This part closes the front of a small lift gearbox, steadies three gear pins, and keeps motor, rack and the worm's thrust pad from coming forward. With x from the window's middle, y back from the front plane and z up from the feet, pin tips lie at (8.7, 2, 17.7) and (8.3, 4, 25.6), both 1.5 mm, and (2.3, 8.5, 33.6), 2 mm; their gears begin at y 6.8, 7.6 and 11.6. The housing joint is at y 5.5, with 2 mm screws at x, z (12.5, 39.9), (-11.9, 39.9) and (-16.4, 22.9), and a 1.95 mm hole and slot at (13.2, 3.3) and (-15.2, 31.5); the rack's front is y 17.6 from x -8.6, the motor's axis y 9.1, z 9.2, its 5 mm boss at x 2 and its 15.5 mm cap at x -18.5. The thrust pad, 1 mm thick from x 13.8, has its front edge at y 6.6, from z 7 to 11.4. The 2 mm pin presses with up to 50 N; 300,000 a year.

Three pins must enter blind and then be held, so accuracy of place comes first. I mould the cover in PC-ABS, which shrinks little and evenly, with a 1.5 mm front and a 1.4 mm skirt.

- Two 1.8 mm dowels enter the hole and the slot. Crush ribs at their roots take up the play.
- Each pin seat is 0.12 mm over its pin at the floor and widens by draft toward the mouth, so the pins find their way in.
- The 2 mm pin sits 2.9 mm deep, about 2.5 of it in full contact between the chamfers: 50 / (2 x 2.5) = 10 MPa. Ribs 1.1 mm thick tie this seat and the middle one to the skirt.
- A ribbed blade ends 0.15 mm before the rack and keeps it back.
- A tongue closes over the motor's front boss, and a finger bears on its rear cap.
- The gate sits in a well in the bottom edge, so its vestige can't hold the cover off the housing.

The part in FreeCAD (millimetres):

```python
"""Cover."""

import math

import FreeCAD as App
import Part
from FreeCAD import Vector

DRAFT = 0.5
SLOPE = math.tan(math.radians(DRAFT))
FLOOR_R = 0.4
RIGHT = 16.2
TOP = 43
SEAM = 5.5
WALL, CORNER = 1.2, 1.5
SLANT = ((-20.8, 19), (-15.9, TOP))  # the housing's wall along the cover's slanting edge
WINDOW_FRONT = 17.4
WINDOW_BACK = 25.1
MOUTH = -1  # the housing's front pockets are drafted from this depth
MOTOR_DECK = 15.8
BAY_RIGHT, BAY_TOP, PARTITION = 1.55, 17.3, 0.8  # a partition round the open motor bay keeps dirt from the gears and the sensors
POCKET_FLOOR = BAY_TOP + PARTITION
COVER_T, SKIRT, COVER_BOTTOM, COVER_BLEND = 1.5, 1.4, 1.7, 0.6
COVER_SLANT = ((-20, 19.8), (-14.9, TOP))
NOTCH_X = 3.5  # the motor shows left of this
SCREWS = [(12.5, 39.9), (-11.9, 39.9), (-16.4, 22.9)]
SCREW_D = 2
SCREW_SEAT = 2
RECESS_D = 5.2
PAD_H, PAD_D = 0.5, {"output": 5.6, "middle": 4.4}
MARK_AT, MARK = (6.5, 30.6), (2.4, 0.1)  # a shallow round mark between the pads: diameter and depth
LIP_T, LIP_H, RIGHT_LIP_Z, TOP_LIP_X = 0.9, 1, (6.3, 34.5), (-5.5, 7.5)
FLANGE_T = 1.1  # it shuts on the partition
COVER_WELL_X, COVER_WELL_W, COVER_WELL_TOP = (NOTCH_X + RIGHT) / 2, 3.4, COVER_BOTTOM + 0.1  # it keeps the gate's vestige off the housing's floor
DOWELS = [(13.2, 3.3), (-15.2, 31.5)]  # they line the cover's pin seats up with the housing's: the first in a hole, the second in a slot
DOWEL_D = 1.8
DOWEL_L = 2.5
DOWEL_LINE = math.atan2(DOWELS[1][1] - DOWELS[0][1], DOWELS[1][0] - DOWELS[0][0])
CRUSH_H, CRUSH_L = 0.1, 1.5  # four crush ribs at each dowel's root take up its play
FINGER_X, FINGER_W, FINGER_FRONT, FINGER_TIP = -18.3, 1.8, 3.2, 15  # it holds the motor's rear end in its saddle
BLADE_T, BLADE_RIBS_Z = 1.7, (24, 34)
SEAT_RIB_T, SEAT_RIB_BACK = 1.1, (9.9, 7.2)  # ribs through the output and middle pins' seats
MOTOR_D = 15.5
MOTOR_X, MOTOR_Y, MOTOR_Z = 1.1, 9.1, 9.2  # middle of its front face
MOTOR_BOSS_D = 5
PINION_TEETH, WHEEL_TEETH, WORM_WHEEL_TEETH = 10, 30, 38
WORM_M = 0.3
FIRST_M = 0.4
SECOND_M = 0.5
WORM_PITCH_D = 5.6
BORE_LEAD_IN = 0.3
WORM_WHEEL_R = WORM_M * WORM_WHEEL_TEETH / 2
END_PLAY = 0.1
CLOSER = 0.05
FIRST_CENTRES, SECOND_CENTRES = (m * (PINION_TEETH + WHEEL_TEETH) / 2 - CLOSER for m in (FIRST_M, SECOND_M))
MIDDLE_LEFT, OUTPUT_LEFT = 0.4, 6
WHEEL_AT = (8.7, MOTOR_Z + WORM_PITCH_D / 2 + WORM_WHEEL_R)
MIDDLE_AT = (WHEEL_AT[0] - MIDDLE_LEFT, WHEEL_AT[1] + (FIRST_CENTRES ** 2 - MIDDLE_LEFT ** 2) ** 0.5)
OUTPUT_AT = (MIDDLE_AT[0] - OUTPUT_LEFT, MIDDLE_AT[1] + (SECOND_CENTRES ** 2 - OUTPUT_LEFT ** 2) ** 0.5)
WHEEL_Y, MIDDLE_Y, OUTPUT_Y = (6.8, 7.4, 10, 14), (7.6, 10.3, 13.3, 17.7), (11.6, 13.6, 17.3, 25)
SMALL_PIN, BIG_PIN = (1.5, 18), (2, 22)
PIN_PLAY, PIN_END_ROOM = 0.12, 0.2  # round and beyond each pin's tip; the cover's seats widen from there to their mouths
PINS = {"wheel": (WHEEL_AT, SMALL_PIN, 20, WHEEL_Y), "middle": (MIDDLE_AT, SMALL_PIN, 22, MIDDLE_Y), "output": (OUTPUT_AT, BIG_PIN, 30.5, OUTPUT_Y)}
OVERRUN = 0.5
RACK_PLAY = 0.2
RACK_FRONT, RACK_BACK = WINDOW_FRONT + RACK_PLAY, WINDOW_BACK - 0.1
RACK_LEFT = -8.6
POCKET_DRAFT = (RACK_BACK - MOUTH) * SLOPE
RACK_BOTTOM = POCKET_FLOOR + POCKET_DRAFT + OVERRUN


def box_points(u0, u1, v0, v1):
    return [(u0, v0), (u1, v0), (u1, v1), (u0, v1)]


def outline(points, y, radii, inset=0):
    """A wire round anticlockwise (x, z) points at depth y, moved inwards by the inset, with its corners rounded."""
    corners = [Vector(x, y, z) for x, z in points]
    bends = []
    for i, corner in enumerate(corners):
        a = (corner - corners[i - 1]).normalize()
        b = (corners[(i + 1) % len(corners)] - corner).normalize()
        turn = math.atan2(a.x * b.z - a.z * b.x, a.dot(b))
        tip = corner + (b - a) * (inset / math.sin(turn))
        if radii[i]:
            radius = radii[i] - math.copysign(inset, inset * turn)
            reach = radius * math.tan(abs(turn) / 2)
            middle = tip + (b - a).normalize() * (radius / math.cos(turn / 2) - radius)
            bends.append((tip - a * reach, middle, tip + b * reach))
        else:
            bends.append((tip, tip, tip))
    edges = []
    for i, (start, middle, end) in enumerate(bends):
        edges.append(Part.LineSegment(bends[i - 1][2], start).toShape())
        if radii[i]:
            edges.append(Part.Arc(start, middle, end).toShape())
    return Part.Wire(edges)


def drafted(points, start, end, taper, radii=None):
    """A polygon of (x, z) points drawn out between two depths, narrowing by the taper."""
    radii = radii or [0] * len(points)
    inset = abs(end - start) * math.tan(math.radians(taper))
    return Part.makeLoft([outline(points, start, radii), outline(points, end, radii, inset)], True, True)


def drafted_box(x0, x1, z0, z1, start, end, taper=DRAFT):
    s = abs(end - start) * math.tan(math.radians(taper))
    if end > start:
        return Part.makeWedge(x0, start, z0, z0 + s, x0 + s, x1, end, z1, z1 - s, x1 - s)
    return Part.makeWedge(x0 + s, end, z0 + s, z0, x0, x1 - s, start, z1 - s, z1, x1)


def drafted_disc(centre, d, start, end, taper=DRAFT):
    height = abs(end - start)
    way = Vector(0, 1 if end > start else -1, 0)
    return Part.makeCone(d / 2, d / 2 - height * math.tan(math.radians(taper)), height, Vector(centre[0], start, centre[1]), way)


def hollow(points, mouth, floor, draft, radius):
    """A drafted pocket of (x, z) points between two depths, rounded in its corners and round its floor."""
    pocket = drafted(points, mouth, floor, draft, [radius] * len(points))
    return pocket.makeFillet(FLOOR_R, [e for e in pocket.Edges if abs(e.CenterOfMass.y - floor) < 1e-4])


def slant_x(line, z):
    (x0, z0), (x1, z1) = line
    return x0 + (x1 - x0) * (z - z0) / (z1 - z0)


def beside_wall(z):
    return (slant_x(SLANT, z) + 0.2, z)


def cover_room():
    """The hollow inside the cover's skirt."""
    z0 = COVER_SLANT[0][1]
    xr, zr = SCREWS[0][0] - RECESS_D / 2 - 1, SCREWS[0][1] - RECESS_D / 2 - 1
    xl = SCREWS[1][0] + RECESS_D / 2 + 1
    xb, zb = SCREWS[2][0] + RECESS_D / 2 + 1, SCREWS[2][1] + RECESS_D / 2 + 1
    points = [(NOTCH_X + SKIRT, COVER_BOTTOM + SKIRT), (RIGHT - SKIRT, COVER_BOTTOM + SKIRT), (RIGHT - SKIRT, zr), (xr, zr), (xr, TOP - SKIRT), (xl, TOP - SKIRT), (xl, zr),
              (slant_x(COVER_SLANT, zr) + SKIRT, zr), (slant_x(COVER_SLANT, zb) + SKIRT, zb), (xb, zb), (xb, z0 + SKIRT), (NOTCH_X + SKIRT, z0 + SKIRT)]
    return hollow(points, SEAM, COVER_T, 1, 0.8)


(x0, z0), (x1, z1) = COVER_SLANT
cover_points = [(NOTCH_X, COVER_BOTTOM), (RIGHT, COVER_BOTTOM), (RIGHT, TOP), (x1, z1), (x0, z0), (NOTCH_X, z0)]
cover = drafted(cover_points, SEAM, 0, 1, [CORNER, CORNER, CORNER, 0.6, 0.6, 0.6])

# Round the right screw head a counterbore; round the left ones, corners that are open to the edges
r = RECESS_D / 2
(x1, z1), (x2, z2) = SCREWS[1:]
for points in (box_points(x1 - 12, x1 + r, z1 - r, z1 + 12), box_points(x2 - 12, x2 + r, z2 - 12, z2 + r)):
    cover = cover.cut(drafted(points, 0, SCREW_SEAT, 2, [r] * 4))
# The blend follows the front's outer edges, not the rims of the open corners
front_edges = [e for e in cover.Edges if e.CenterOfMass.y < 1e-4
               and all(math.hypot(e.CenterOfMass.x - x, e.CenterOfMass.z - z) > RECESS_D for x, z in SCREWS[1:])]
cover = cover.makeFillet(COVER_BLEND, front_edges)
cover = cover.cut(drafted_disc(SCREWS[0], RECESS_D - 0.2, 0, SCREW_SEAT, 2))

# A flange along the notch and the slant shuts the gear bay
flange = [(BAY_RIGHT, WALL + 0.2), (RIGHT - WALL, WALL + 0.2), (RIGHT - WALL, TOP - WALL), beside_wall(TOP - WALL), beside_wall(BAY_TOP), (BAY_RIGHT, BAY_TOP)]
cover = cover.fuse(drafted(flange, SEAM, SEAM - FLANGE_T, 1))
# The gate's well in the bottom edge
cover = cover.cut(drafted_box(COVER_WELL_X - COVER_WELL_W / 2, COVER_WELL_X + COVER_WELL_W / 2, 0, COVER_WELL_TOP, SEAM, 0, -1))
cover = cover.cut(cover_room())
for centre in SCREWS:
    cover = cover.cut(drafted_disc(centre, SCREW_D + 0.35, SCREW_SEAT, SCREW_SEAT + SEAM, 1))
for name, d in PAD_D.items():
    cover = cover.fuse(drafted_disc(PINS[name][0], d, 0, -PAD_H, 10))
cover = cover.cut(drafted_disc(MARK_AT, MARK[0], 0, MARK[1], 30))

# Dowels on their bosses
for x, z in DOWELS:
    tip = SEAM + DOWEL_L
    cover = cover.fuse(drafted_disc((x, z), DOWEL_D + 0.7, COVER_T, SEAM))
    dowel = Part.makeCylinder(DOWEL_D / 2, DOWEL_L - BORE_LEAD_IN, Vector(x, SEAM, z), Vector(0, 1, 0))
    dowel = dowel.fuse(drafted_disc((x, z), DOWEL_D, tip - BORE_LEAD_IN, tip, 45))
    for i in range(4):
        angle = DOWEL_LINE + i * math.pi / 2
        out = Vector(math.cos(angle), 0, math.sin(angle))
        side = Vector(-math.sin(angle), 0, math.cos(angle))
        middle = Vector(x, SEAM, z) + out * (DOWEL_D / 2 - CRUSH_H)
        h = 2 * CRUSH_H
        corners = [middle + out * h, middle + side * h, middle - out * h, middle - side * h]
        dowel = dowel.fuse(Part.Face(Part.makePolygon(corners + corners[:1])).extrude(Vector(0, CRUSH_L, 0)))
    cover = cover.fuse(dowel)

# Pin seats, and ribs that tie the two loaded ones to the skirt
(x, z), (deep, shallow), half = OUTPUT_AT, SEAT_RIB_BACK, SEAT_RIB_T / 2
bottom, right = COVER_SLANT[0][1], RIGHT - SKIRT - 0.4
for sides, back in (((x - half, x + half, bottom + 0.5, z), SEAM), ((x - half, x + half, bottom + 2.2, TOP - SKIRT - 0.3), deep),
                    ((RACK_LEFT + 1, right, z - half, z + half), deep), ((x, right, MIDDLE_AT[1] - half, MIDDLE_AT[1] + half), shallow)):
    cover = cover.fuse(drafted_box(*sides, COVER_T, back))
for centre, (d, length), end, gear in PINS.values():
    mouth, floor = gear[0] - 2 * END_PLAY, end - length - PIN_END_ROOM
    cover = cover.fuse(drafted_disc(centre, d + 2.1, COVER_T, mouth))
    cover = cover.cut(drafted_disc(centre, d + PIN_PLAY, floor, mouth, -DRAFT))
    cover = cover.cut(drafted_disc(centre, d + 0.6, mouth, mouth - 0.3, 45))
    cover = cover.cut(drafted_disc(centre, d - 0.3, mouth, COVER_T - PAD_H))

# Lips inside the seam; the right one shuts the thrust pad's slot
edge = WALL + 0.15
for sides in ((RIGHT - edge - LIP_T - 0.1, RIGHT - edge + 0.05, *RIGHT_LIP_Z), (*TOP_LIP_X, TOP - edge - LIP_T - 0.1, TOP - edge + 0.05)):
    cover = cover.fuse(drafted_box(*sides, COVER_T, SEAM + LIP_H))

# A ribbed blade keeps the rack on its rail
cover = cover.fuse(drafted_box(RACK_LEFT, RACK_LEFT + BLADE_T, RACK_BOTTOM + 2, TOP - 2.8, COVER_T, RACK_FRONT - 0.15))
for z in BLADE_RIBS_Z:
    cover = cover.fuse(drafted_box(RACK_LEFT - 2.2, RACK_LEFT + 0.5, z, z + WALL, COVER_T, MOTOR_DECK - 1))

# A tongue shuts the front boss's seat, and a finger bears on the shoulder of the motor's cap
half = MOTOR_BOSS_D / 2 - 0.1
tongue = drafted_box(BAY_RIGHT, BAY_RIGHT + PARTITION + 0.2, MOTOR_Z - half, MOTOR_Z + half, SEAM, MOTOR_Y - 1)
tongue = tongue.cut(Part.makeCylinder(MOTOR_BOSS_D / 2 + 0.02, 2, Vector(MOTOR_X, MOTOR_Y, MOTOR_Z), Vector(1, 0, 0)))
cover = cover.fuse(tongue)
finger = drafted_box(FINGER_X - FINGER_W / 2, FINGER_X + FINGER_W / 2, FINGER_TIP, COVER_SLANT[0][1] + 0.5, SEAM, FINGER_FRONT, 1)
finger = finger.cut(Part.makeCylinder(MOTOR_D / 2, FINGER_W + 1, Vector(FINGER_X - (FINGER_W + 1) / 2, MOTOR_Y, MOTOR_Z), Vector(1, 0, 0)))
cover = cover.fuse(finger)

result = cover.removeSplitter()
Part.show(result)
```
